Two upright ribs stiffen the base of a vehicle's load support, and this is the top of the cover over them. With X from the support's centre and Y along the vehicle, the ribs' middles lie at Y -530 and -330; they are 10 mm thick, run to X ±700, and have M5 threads in their level tops at X -600, 0 and 600. The base plate beneath ends at X ±840 and Y -570, with 120 mm corner radii there; other equipment needs the space beyond Y -290. The cover's thin steel sides are welded under the lid's edge. A fitter may kneel on it with 1 kN. It must lift off for access. 60 a year.

The lid rests on the ribs and spans the 190 mm between them; beyond their ends the welded sides stiffen it. A 1 kN knee in the middle, taken over 200 mm of width, gives 1,000 x 190 / 4 / (200 x 3² / 6) = 158 MPa in 3 mm sheet. S235 stands that.

I keep the outline 10 mm inside the base plate's edges: 1,660 x 260 mm, with 110 mm radii on the two outer corners, concentric with the plate's. The sides under the edge then stay over the base, and a fitter meets no sharp corner on the outer side.

Six 5.5 mm holes match the ribs' threads, so the whole cover comes off with six screws from above. The blank is laser-cut and stays flat; it is painted together with its sides once they are welded on.

The part in build123d (millimetres):

```python
"""Cross cover lid."""

from build123d import *

SHEET = 3
CROSS_X = 830
CROSS_Y = (-560, -300)
CROSS_R = 110
RIB_Y = (-530, -330)
RIB_SCREWS = (-600, 0, 600)
CLEAR = {3: 3.4, 4: 4.5, 5: 5.5, 6: 6.6, 8: 9, 10: 11, 12: 13.5, 16: 17.5}
CUT = Mode.SUBTRACT


def span(u0, u1, v0, v1, radius=0, mode=Mode.ADD):
    """A rectangle between coordinates, in the open sketch."""
    with Locations(((u0 + u1) / 2, (v0 + v1) / 2)):
        if radius:
            RectangleRounded(abs(u1 - u0), abs(v1 - v0), radius, mode=mode)
        else:
            Rectangle(abs(u1 - u0), abs(v1 - v0), mode=mode)


with BuildPart() as lid:
    with BuildSketch() as plan:
        span(-CROSS_X, CROSS_X, *CROSS_Y)
        fillet(plan.vertices().group_by(Axis.Y)[0], CROSS_R)
        with Locations(*[(x, y) for x in RIB_SCREWS for y in RIB_Y]):
            Circle(CLEAR[5] / 2, mode=CUT)
    extrude(amount=SHEET)

result = lid.part
```
